- The tooth that touches the wafers in a lock-opening tool. It stands on the flat nose of a thin lever and pushes one wafer lug sideways.
- Datum: middle of the contact edge.
- Nose: its straight back edge runs 1.25 mm behind the contact edge. The tooth must not overhang it, because the groove's wall is 0.1 mm further on.
- Height: 0.85 mm from the nose to the blade's face, with the lever flat against its guide; nothing may stand out.
- Lugs: 0.8 mm deep, 1.5 mm long, 2.9 mm apart along the nose. Only one may be pushed at a time.
- Motion: the tooth also slides along the row both ways, and must ease aside lugs that rest anywhere across the groove.
- Load: up to 17 N sideways on the contact edge, from a hard push on the lever.
- Quantity: 4,000 a year, two per tool.

The tooth is a flat trapezium, the same from either end, because it must slide past lugs both ways. Its land is 0.5 mm long. From there both flanks fall back 1.25 mm over 1.65 mm, an angle of 37°, right out to the nose's back edge, so no resting lug can catch behind them.

That makes it 3.8 mm long. The neighbouring lugs begin 2.9 - 0.75 = 2.15 mm from the middle, so 0.25 mm stays free at each end.

It is 0.8 mm thick, which leaves 0.05 mm below the blade's face. The 17 N load presses on 0.5 × 0.75 mm, about 45 MPa, which is little for full-hard 301 stainless. Being one thickness, it can be laser-cut from strip, then tumbled and polished so that it slides easily. Two laser spots weld it to the nose.

The part in OpenSCAD (millimetres):

```openscad
// Feeler.

$fn = 96;

BACK_Y = 2.6;
LAND_Y = 1.35;
LAND_L = 0.5;
FEELER_L = 3.8;  // fits between the lugs on either side of the one that it lifts
FEELER_T = 0.8;

// Both flanks run out to the nose's back edge, so they push a lug aside wherever it rests.
feeler_outline = [
    [-LAND_L / 2, 0],
    [LAND_L / 2, 0],
    [FEELER_L / 2, BACK_Y - LAND_Y],
    [-FEELER_L / 2, BACK_Y - LAND_Y],
];

module feeler() {
    linear_extrude(height = FEELER_T)
        polygon(feeler_outline);
}

feeler();
```
